- Fills the opening round a thumb stick in a hand transmitter, so that dirt and fingers stay out while the stick moves freely.
- Datum: the stick's pivot, z towards the pilot.
- Case: outer face at z = 16, wall 1.8 mm, round opening 49.4 mm. Behind it, two bosses end at z = 9.5, at y = ±28.5, for 2 mm screws.
- A dome of 15 mm radius about the pivot moves with the stick and closes the middle. With the stick upright, its edge lies 4 mm above the pivot.
- The stick leans 22° every way. Its knob is 8 mm across and starts 17 mm above the pivot; the thumb needs room round it.
- The stick unit's body reaches z = 6.
- Thumb pressure only, indoors and out.
- 60,000 a year.

A dish suits the job: wide at the case for the thumb, narrow where it meets the dome. It is moulded in ABS.

The rim is 49 mm across, which leaves 0.2 mm all round in the case's opening, and stands 0.4 mm proud of the face. From there a cone runs down to a mouth 25.6 mm across at z = 8.5. That edge lies 15.37 mm from the pivot, so the 15 mm dome passes it with 0.37 mm to spare. At full lean the dome's edge rises past the mouth on one side and opens a slit about 1 mm wide, which is a weak spot against dirt.

An outer skirt drops from the rim to z = 8 and carries two ears, 1.5 mm thick. They bear against the bosses from behind, so no screw shows on the front. The mould parts under the ears and needs no slides.

The part in OpenSCAD (millimetres):

```openscad
// Stick well. Here z = 0 lies 4 mm below the stick's pivot, so every height is 4 more than from the pivot.

$fn = 96;

SCREW_CLEAR = 2.2;
TX_FRONT = 20;
WELL_D = 49;
WELL_EAR = 28.5;
WELL_EAR_Z = 13.5;
STICK_Z = 4;

WELL_FOOT = WELL_EAR_Z - 1.5;
WELL_FLOOR = STICK_Z + 8.5;

r = WELL_D / 2;
top = TX_FRONT + 0.4;
mouth = 12.8;

module bowl() {
    rotate_extrude()
        polygon([
            [r, top], [r - 1.5, top],
            [15, WELL_FLOOR + 1.3], [mouth, WELL_FLOOR + 1.3],
            [mouth, WELL_FLOOR], [15.5, WELL_FLOOR],
            [r - 2.6, top - 2.6], [r - 1.5, top - 2.6],
            [r - 1.3, WELL_FOOT], [r + 0.12, WELL_FOOT]
        ]);
}

// screw ears
module ears() {
    translate([0, 0, WELL_FOOT])
        linear_extrude(WELL_EAR_Z - WELL_FOOT)
            difference() {
                hull()
                    for (s = [-1, 1])
                        translate([0, s * WELL_EAR]) circle(d = 6);
                circle(r - 0.5);
                for (s = [-1, 1])
                    translate([0, s * WELL_EAR]) circle(d = SCREW_CLEAR);
            }
}

union() {
    bowl();
    ears();
}
```
